This panel closes the back of a benchtop vacuum instrument and carries its connections. Points are (x from centre,z above bench); depths run forward from the outer face.

- Mains inlet (-135,60), outlet (-70,60): bodies 32x24.5, M3 ±21 in x.
- Breaker (-135,135): boss 16x24, M3 ±21 in z. Data socket (-70,135): 12.5x11.5, M3 ±14 in x.
- 80 mm fan (85,135): M4 on a 71.5 square, finger-safe.
- Pump flange, Ø40 (0,123). Gas unions, Ø11.1 (123,53.2), (153,53.2). M4 earth stud (-100,95).
- Generator, 4.2 kg: M5 studs x ±120, z 206, 364; Ø20 plugs (-95,234), (-50,234), (85,219).
- Side covers at x ±176, 13 deep: M4 at z 60, 205, 350; Ø4 hanging studs at z 375.
- Lid: M4 likewise at z 398; M3 at x ±102, 7 deep, z 406.5.
- Deck: M4 (±158,293). Base and feet: M4 at x ±55, ±157, 20 deep, z 16.
- 150 yearly, indoors.

Nearly every requirement is a hole in one plane, with joints at right angles round the edge. That suits 1.5 mm DC01 steel, laser cut and folded into a shallow pan, then powder coated with the earth point bare.

The side flanges are 22 mm deep, the sole 34 mm and the top 16 mm, so each holds its screw line. They also stiffen the sheet that carries the generator, whose 4.2 kg is only 41 N.

Clinch nuts go where a cover or socket is screwed on from outside, as nobody can hold a nut behind it. The holes for the hanging studs are 5 mm and sit 0.5 mm high, so that a 4 mm stud rests on their lower edge at the right height.

The pump flange passes a 43 mm hole with 1.5 mm all round. The plug holes are 32 mm, which leaves 6 mm round each plug. The fan blows through 5 mm holes at 7 mm pitch, about 46% open and too small for a finger.

The part in CadQuery (millimetres):

```python
"""Rear panel."""

import math
import cadquery as cq

UP = (0, 0, 1)
DOWN = (0, 0, -1)
FRONT = (0, -1, 0)
BOTH = (-1, 1)
CLEAR = {3: 3.4, 4: 4.5, 5: 5.5, 6: 6.6}
CLINCH = {3: (4.2, 6.3, 1.5), 4: (5.4, 7.9, 2), 5: (6.4, 8.7, 2)}  # hole, body, height
KF = {16: (30, 17.2, 20, 16), 25: (40, 26.2, 28, 24)}  # ISO 2861: outside, recess, neck, bore
IEC_BODY = (32, 24.5)
IEC_SCREWS = 42
FAN = 80
FAN_HOLES = 71.5
WIDTH = 356
TOP = 408
SHEET = 1.5  # also the inside radius of its bends
BEND, CORNER_GAP = 2 * SHEET, 0.5
FOOT_H = 16
FOOT_X = 157
FOOT_Y = 20
LID_SCREW_Z = 398
LID_PLAY = 0.5
TOP_SCREW_X, TOP_SCREW_Y = 102, 7  # flush screws, from the lid into the top flanges of both end panels
HALF = WIDTH / 2 - SHEET - LID_PLAY  # over the panels' side flanges
PANEL_TOP = TOP - SHEET
SIDE_FLANGE, SOLE_FLANGE, TOP_FLANGE = 22, 34, 16
SIDE_SCREW_Y = 13
SIDE_SCREW_Z = (60, 205, 350)
PEG_D, PEG_Z, PEG_HOLE = 4, 375, 5  # without its screws a side panel hangs on two flush studs
BASE_Z = FOOT_H + SHEET
SOLE_SCREW_X = 55
DECK_SCREW_Z = 293
DECK_SCREW_X = 158
AXIS_Z = 146
PUMP_Z = 17
OUTLET_Z = -40
VALVE_Z = AXIS_Z + PUMP_Z
GAS_X = (123, 153)
GAS_STANDOFF, GAS_PLATE_T = 20, 3
GAS_Z = BASE_Z + GAS_STANDOFF + GAS_PLATE_T
MFC_AXIS = 12.7
INLET, OUTLET = (-135, 60), (-70, 60)
BREAKER = (-135, 135)
BREAKER_SCREWS = 42
DATA = (-70, 135)
DATA_SCREWS = 28
EARTH, CABINET_FAN = (-100, 95), (85, 135)
BREAKER_BOSS, DATA_MOUTH, CUTOUT_PLAY = (16, 24), (12.5, 11.5), 0.5
PLUG_HOLE, UNION_HOLE, PORT_HOLE, GRILLE_D, GRILLE_PITCH, GRILLE_R = 32, 12, KF[25][0] + 3, 5, 7, 35.5
GEN_TOP = 418
GEN_H = 228
GEN_Z = GEN_TOP - GEN_H / 2
GEN_STUDS = [(x, z) for x in (-120, 120) for z in (-98, 60)]
GEN_JACK = (-95, -70)
GEN_SOCKET = (-50, -70)
GEN_POWER = (85, -85)


def span(size, middle=0):
    return middle - size / 2, middle + size / 2


def corners(a, b=None):
    return [(i * a / 2, k * (b or a) / 2) for i in BOTH for k in BOTH]


def fold(corner, out, up, length, height, t=SHEET, ears=0):
    """A square bend and its leg. corner: the middle of the sharp outer edge; out: from the web to that edge; ears: how far the leg is longer at each end."""
    plane = cq.Plane(origin=corner, xDir=out, normal=cq.Vector(*out).cross(cq.Vector(*up)))
    c = math.sqrt(0.5)
    bend = (
        cq.Workplane(plane)
        .moveTo(-2 * t, 0)
        .threePointArc((2 * t * (c - 1), 2 * t * (1 - c)), (0, 2 * t))
        .lineTo(-t, 2 * t)
        .threePointArc((t * (c - 2), t * (2 - c)), (-2 * t, t))
        .close()
        .extrude(length / 2, both=True)
    )
    leg = (
        cq.Workplane(plane)
        .moveTo(-t / 2, t + height / 2)
        .rect(t, height - 2 * t)
        .extrude(length / 2 + ears, both=True)
    )
    return bend.union(leg)


def staggered(width, length, pitch):
    """Centres of a 60 degree pattern that fills a rectangle about the origin."""
    rise = pitch * math.sin(math.radians(60))
    rows, halves = int(length / 2 / rise), int(width / pitch)
    return [(i * pitch / 2, k * rise) for k in range(-rows, rows + 1) for i in range(-halves, halves + 1) if (i + k) % 2 == 0]


GRILLE = [p for p in staggered(FAN, FAN, GRILLE_PITCH) if math.hypot(*p) < GRILLE_R]
SOCKET_HOLES = [(x, z) for middle, z in (INLET, OUTLET) for x in span(IEC_SCREWS, middle)]
INSERT_HOLES = [(BREAKER[0], BREAKER[1] + s * BREAKER_SCREWS / 2) for s in BOTH] + [(DATA[0] + s * DATA_SCREWS / 2, DATA[1]) for s in BOTH]


def end_panel(inward):
    """What the front and the rear panel share: a pan with two side flanges, a sole, and a top flange that carries the lid; its face is y = 0."""
    k = inward[1]
    middle = (FOOT_H + PANEL_TOP) / 2
    wide, high = 2 * (HALF - BEND), PANEL_TOP - FOOT_H - 2 * BEND
    body = (
        cq.Workplane("XY")
        .box(wide, SHEET, high)
        .translate((0, k * SHEET / 2, middle))
        .union(fold((0, 0, FOOT_H), DOWN, inward, wide, SOLE_FLANGE))
        .union(fold((0, 0, PANEL_TOP), UP, inward, wide, TOP_FLANGE))
    )
    for s in BOTH:
        body = body.union(fold((s * HALF, 0, middle), (s, 0, 0), inward, high, SIDE_FLANGE, ears=SHEET - CORNER_GAP))

    side_screws = (
        cq.Workplane("YZ")
        .pushPoints([(k * SIDE_SCREW_Y, z) for z in (*SIDE_SCREW_Z, LID_SCREW_Z)])
        .circle(CLINCH[4][0] / 2)
        .extrude(WIDTH / 2, both=True)
    )
    pegs = (
        cq.Workplane("YZ")
        .center(k * SIDE_SCREW_Y, PEG_Z + (PEG_HOLE - PEG_D) / 2)
        .circle(PEG_HOLE / 2)
        .extrude(WIDTH / 2, both=True)
    )
    sole_screws = (
        cq.Workplane("XY", origin=(0, 0, FOOT_H))
        .pushPoints([(s * x, k * FOOT_Y) for s in BOTH for x in (FOOT_X, SOLE_SCREW_X)])
        .circle(CLEAR[4] / 2)
        .extrude(SHEET)
    )
    top_screws = (
        cq.Workplane("XY", origin=(0, 0, PANEL_TOP))
        .pushPoints([(s * TOP_SCREW_X, k * TOP_SCREW_Y) for s in BOTH])
        .circle(CLINCH[3][0] / 2)
        .extrude(-SHEET)
    )
    return body.cut(side_screws).cut(pegs).cut(sole_screws).cut(top_screws)


panel = end_panel(FRONT)
for (x, z), (wide, high) in ((INLET, IEC_BODY), (OUTLET, IEC_BODY), (DATA, DATA_MOUTH), (BREAKER, BREAKER_BOSS)):  # IEC 60320 C20 and C19, USB-B
    panel = panel.cut(cq.Workplane("XZ", origin=(x, 0, z)).rect(wide + CUTOUT_PLAY, high + CUTOUT_PLAY).extrude(SHEET))
for d, places in (
    (CLINCH[3][0], SOCKET_HOLES),
    (CLEAR[3], INSERT_HOLES),
    (4, [EARTH]),
    (CLEAR[4], [(s * DECK_SCREW_X, DECK_SCREW_Z) for s in BOTH]),
    (CLEAR[4], [(CABINET_FAN[0] + x, CABINET_FAN[1] + z) for x, z in corners(FAN_HOLES)]),
    (GRILLE_D, [(CABINET_FAN[0] + x, CABINET_FAN[1] + z) for x, z in GRILLE]),
    (CLEAR[5], [(x, GEN_Z + z) for x, z in GEN_STUDS]),
    (PLUG_HOLE, [(x, GEN_Z + z) for x, z in (GEN_JACK, GEN_SOCKET, GEN_POWER)]),
    (UNION_HOLE, [(x, GAS_Z + MFC_AXIS) for x in GAS_X]),
    (PORT_HOLE, [(0, VALVE_Z + OUTLET_Z)]),
):
    panel = panel.cut(cq.Workplane("XZ").pushPoints(places).circle(d / 2).extrude(SHEET))

result = panel
```
